To float level, a small underwater vehicle needs fixed ballast at its nose, one piece on the outer face of each side's leg plate.

- At least 170 g each, in air.
- One M5 bolt through the leg, 30 mm below the lowest edge of a window and 21 mm behind the leg's front edge.
- Don't cover the window or pass the front edge.
- A sliding strut passes 26 mm behind the bolt; stay clear of it.
- Used in sea water, and handled by people who lift by the legs.
- 80 a year.

Weight that sticks out sideways gets knocked, so keep it flat.

The requirement is mass in a small patch, so density decides. Stainless 316 is heavy, stands sea water bare and needs no coating that could chip.

The block is 40 mm wide and 52 mm high, centred on the bolt. That keeps it 1 mm inside the leg's front edge, 6 mm clear of the strut and 4 mm below the window. At 12 mm thick, less the bolt hole, pin hole and rounded edges, it holds about 24.2 cm³, or 24.2 x 8.0 = 194 g.

Those gaps last only while the block sits square, and a bolt alone holds it square only by its grip. A knock that turns it 3 degrees then puts a corner past the leg's front edge, and at 18 degrees a corner is in the strut's way. So a 4 mm pin, also of 316, keys the block to the leg 13 mm behind the bolt and level with it. It is 12 mm long, pressed 6 mm deep into the block's back and standing 6 mm into the leg.

The leg's designer is asked for a 4.1 mm hole there, drilled right through, so that the same leg and block fit either side. The bolt has 0.25 mm of play each way in its 5.5 mm hole and the pin 0.05 mm, so the block can turn by 0.3 / 13 rad, or 1.3 degrees. That brings a rounded corner 0.5 mm nearer the front edge and leaves 0.5 mm.

It is laser-cut from plate. The bolt's head is countersunk, so nothing stands proud. The outer edge is rounded by 2 mm on the mill and the corners by 4 mm, because people put their hands there.

CAD program (build123d, mm):

```python
"""Trim weight."""

from collections import namedtuple
from build123d import *

CLEAR = {2: 2.4, 2.5: 2.9, 3: 3.4, 4: 4.5, 5: 5.5, 6: 6.6}
SUNK_HEAD = 2.24  # ISO 10642, times the thread
SUNK = 0.2  # countersunk heads lie this far under the face
WEIGHT = (40, 52, 12)
WEIGHT_EDGE = 2
PIN_D, PIN_DEPTH, PIN_X = 4, 6, 13  # pressed into the back, behind the bolt; keeps the block from turning on the leg
Z = Vector(0, 0, 1)
Bore = namedtuple("Bore", "kind at way d depth blind")
hole_table = []  # the holes of the pieces built so far, each with the way out of its mouth


def spots_of(spots):
    return [s if isinstance(s, Location) else Pos(s) for s in spots]


def point(place, x, y, z):
    return (place * Pos(x, y, z)).position


def axis(place, way=Z):
    return point(place, *way) - place.position


def cut_holes(kind, spots, d, depth, profile, blind=False):
    hole_table.extend(Bore(kind, s.position, axis(s), d, depth, blind) for s in spots_of(spots))
    section = Face(Wire.make_polygon([(r, 0, z) for r, z in ((0, profile[0][1]), *profile, (0, profile[-1][1]))]))
    with Locations(*spots_of(spots)):
        add(Solid.revolve(section, 360, Axis.Z), mode=Mode.SUBTRACT)


def drill(spots, d, depth):
    cut_holes("drill", spots, d, depth, [(d / 2, 0), (d / 2, -depth)])


def countersink(spots, d, depth):
    """Clearance hole and 90 degree seat for ISO 10642."""
    mouth, r = SUNK_HEAD * d / 2 + SUNK, CLEAR[d] / 2
    cut_holes("countersink", spots, d, depth, [(mouth + 0.1, 0.1), (r, r - mouth), (r, -depth)])


with BuildPart() as weight:
    with BuildSketch():
        RectangleRounded(*WEIGHT[:2], 4)
    extrude(amount=WEIGHT[2])
    fillet(weight.edges().group_by(Axis.Z)[-1], WEIGHT_EDGE)
    countersink([(0, 0, WEIGHT[2])], 5, WEIGHT[2])
    drill([Pos(PIN_X, 0, 0) * Rot(180, 0, 0)], PIN_D, PIN_DEPTH)  # reamed for the pin's press fit

result = weight.part
```
